- This plate is the foot of a welded frame that carries a robot arm on a cart.
- Datum: the arm's vertical axis; x forward, y sideways.
- Welded on top: four square posts of 40 mm, centred at x −300 and −75, y ±57.
- Below: flat steel ballast, through which four M8 at x −239.5 and −135.5, y ±80 bolt the frame to the chassis plate. A 16 mm hole in the ballast at x −187.5, y 0 leaves room for the end of the transformer's bolt.
- A ring transformer, 140 mm across and 4.6 kg, stands on it at x −187.5, y 0, held by one central M8 bolt from above whose end reaches 10 mm below the transformer's seat.
- An M4 earth screw goes in from above at x −75, y 0.
- Load: the arm's overturning moment of 131 N m, in any direction, plus 26 kg on the arm's axis.
- Dry, inside a cabinet. Needed: 200 a year.

Everything here is flat and welded, so the piece is laser-cut from 8 mm mild steel, which welds to the posts without fuss.

The outline is 290 × 192 mm, centred between the posts. That leaves 12.5 mm outside them at the ends and 19 mm at the sides for fillet welds, and 16 mm from the frame bolts to the edge.

With the arm out forward, the moment about the plate's middle is 131 + 26 × 9.81 × 0.1875 = 179 N m. The bolts, 104 mm apart that way, take 179 / 0.104 / 2 = about 860 N each, which is little for M8. They pass through 9 mm holes.

The transformer's bolt gets an M8 thread in the plate itself, using the full 8 mm, since no spanner could reach a nut in the ballast's hole below. The earth screw has its own M4 thread. An 8 mm hole lies under each post.

CAD program (CadQuery, mm):

```python
"""Floor plate."""

import cadquery as cq

FLOOR_T = 8
POST_X, POST_Y = (-300, -75), 57
FRAME_MID = sum(POST_X) / 2
FLOOR_PLATE = (290, 192)
FLOOR_EARTH = (-75, 0)
CLEAR = {2: 2.4, 2.5: 2.9, 3: 3.4, 4: 4.5, 5: 5.5, 6: 6.6, 8: 9}

POSTS = [(x, side * POST_Y) for x in POST_X for side in (-1, 1)]
FRAME_BOLTS = [(FRAME_MID + dx, side * 80) for dx in (-52, 52) for side in (-1, 1)]

result = (
    cq.Workplane("XY")
    .center(FRAME_MID, 0)
    .rect(*FLOOR_PLATE)
    .extrude(FLOOR_T)
    .edges("|Z")
    .fillet(10)
    .faces(">Z")
    .workplane(origin=(0, 0, 0))
    .pushPoints(FRAME_BOLTS)
    .hole(CLEAR[8])
    .faces(">Z")
    .workplane(origin=(0, 0, 0))
    .pushPoints([(FRAME_MID, 0)] + POSTS)
    .hole(8)
    .faces(">Z")
    .workplane(origin=(0, 0, 0))
    .pushPoints([FLOOR_EARTH])
    .hole(4)
)
```
